A castor wheel on a robotic mower needs a soft tread that doesn't mark the lawn when the wheel swivels. The axle runs 65 mm above the ground.

Measured inward from the wheel's outer face: the glass-filled PP rim is 115 mm across at its middle and ends 45 mm in. At the outer face a raised ring of the wheel, 102 mm across, stays visible. The steel leg that carries the wheel stands 55 mm in. The swivel axis is vertical, 34 mm in and 16 mm from the axle line, and as the wheel swings round it the nearest fixed part at axle height is 87 mm from that axis.

The tyre carries 46 N, with 28 N of side scrub, and must not creep or come off the rim. It lives in sun, wet grass and grit. We need 40,000 a year, and nobody on the line should have to stretch tyres onto rims.

A square-shouldered tyre, 48 mm wide, would reach √(34² + 81²) = 87.8 mm from the swivel and strike the fixed part at 87. So the section is a balloon: 130 mm across at the middle, with shoulders falling away to each side. Its reach is then about 83 mm. The round shoulders also scrub the grass less when the castor swings.

I mould it in TPE directly over the rim, which removes the fitting job. A grade made for PP bonds to it, and the tyre also wraps round the rim's inner end, so side scrub doesn't rely on the bond alone. At the middle it is 7.5 mm thick.

The wheel only rolls and never drives, so it needs no deep lugs. Fourteen shallow gaps on each shoulder, up to about 2.1 mm deep and staggered from side to side, leave two rows of blocks and a nearly smooth crown.

CAD program (CadQuery, mm):

```python
"""Front tyre."""

import cadquery as cq

WALL = 3
FRONT_R = 65
FRONT_W = 48
FRONT_RIM_R = 57.5
FRONT_BEAD_R = 51
FRONT_LUGS = 14


def make_front_rim():
    """The outside of the front wheel, which the tyre sits on."""
    rim_end = -FRONT_W + 3
    return (
        cq.Workplane("XZ")
        .polyline([
            (0, rim_end),
            (FRONT_RIM_R - 0.4, rim_end),
            (FRONT_RIM_R, -FRONT_W / 2),
            (FRONT_RIM_R - 0.3, -9),
            (FRONT_BEAD_R + 1.5, -WALL - 0.5),
            (FRONT_BEAD_R, -WALL),
            (FRONT_BEAD_R - 0.2, 0.5),
            (0, 0.5),
        ])
        .close()
        .revolve(360, (0, 0), (0, 1))
        .edges(cq.selectors.RadiusNthSelector(-2))
        .fillet(4)
    )


def front_tread(shoulder):
    """The front tyre's balloon section, with its shoulders sunk by so much."""
    half = [
        (FRONT_BEAD_R - 0.1, 0),
        (FRONT_R - 7 - shoulder / 3, 1.4 + shoulder / 3),
        (FRONT_R - 2.6 - shoulder, 7 + shoulder / 2),
        (FRONT_R - 0.5 - shoulder, 15),
    ]
    edge = [
        *[(r, -z) for r, z in half],
        (FRONT_R - shoulder / 3, -FRONT_W / 2),
        *[(r, z - FRONT_W) for r, z in half[:0:-1]],
        (FRONT_RIM_R - 2.8, -FRONT_W + 0.3),
    ]
    return (
        cq.Workplane("XZ")
        .spline(edge)
        .lineTo(FRONT_RIM_R - 2.8, -FRONT_W + 3)
        .lineTo(FRONT_RIM_R - 2, -FRONT_W + 4)
        .lineTo(FRONT_RIM_R - 2, -9)
        .lineTo(FRONT_BEAD_R - 0.1, -WALL - 1)
        .close()
        .revolve(360, (0, 0), (0, 1))
    )


def make_front_tyre():
    gap = (
        cq.Sketch()
        .polygon([
            (FRONT_R - 6, -3.2),
            (FRONT_R + 3, -7.5),
            (FRONT_R + 3, 7.5),
            (FRONT_R - 6, 3.2),
            (FRONT_R - 6, -3.2),
        ])
        .vertices("<X")
        .fillet(1)
    )
    lower = (
        cq.Workplane("XY", origin=(0, 0, -FRONT_W - 1))
        .placeSketch(gap)
        .extrude(FRONT_W / 2 + 1, taper=4)
    )
    upper = lower.mirror("XY", (0, 0, -FRONT_W / 2))

    # shallow gaps that leave two staggered rows of blocks on the shoulders
    gaps = cq.Workplane("XY")
    for row, start in ((upper, 0), (lower, 180 / FRONT_LUGS)):
        for k in range(FRONT_LUGS):
            gaps = gaps.union(row.rotate((0, 0, 0), (0, 0, 1), start + 360 * k / FRONT_LUGS))
    gaps = gaps.cut(front_tread(1.8))

    return front_tread(0).cut(gaps).cut(make_front_rim())


result = make_front_tyre()
```
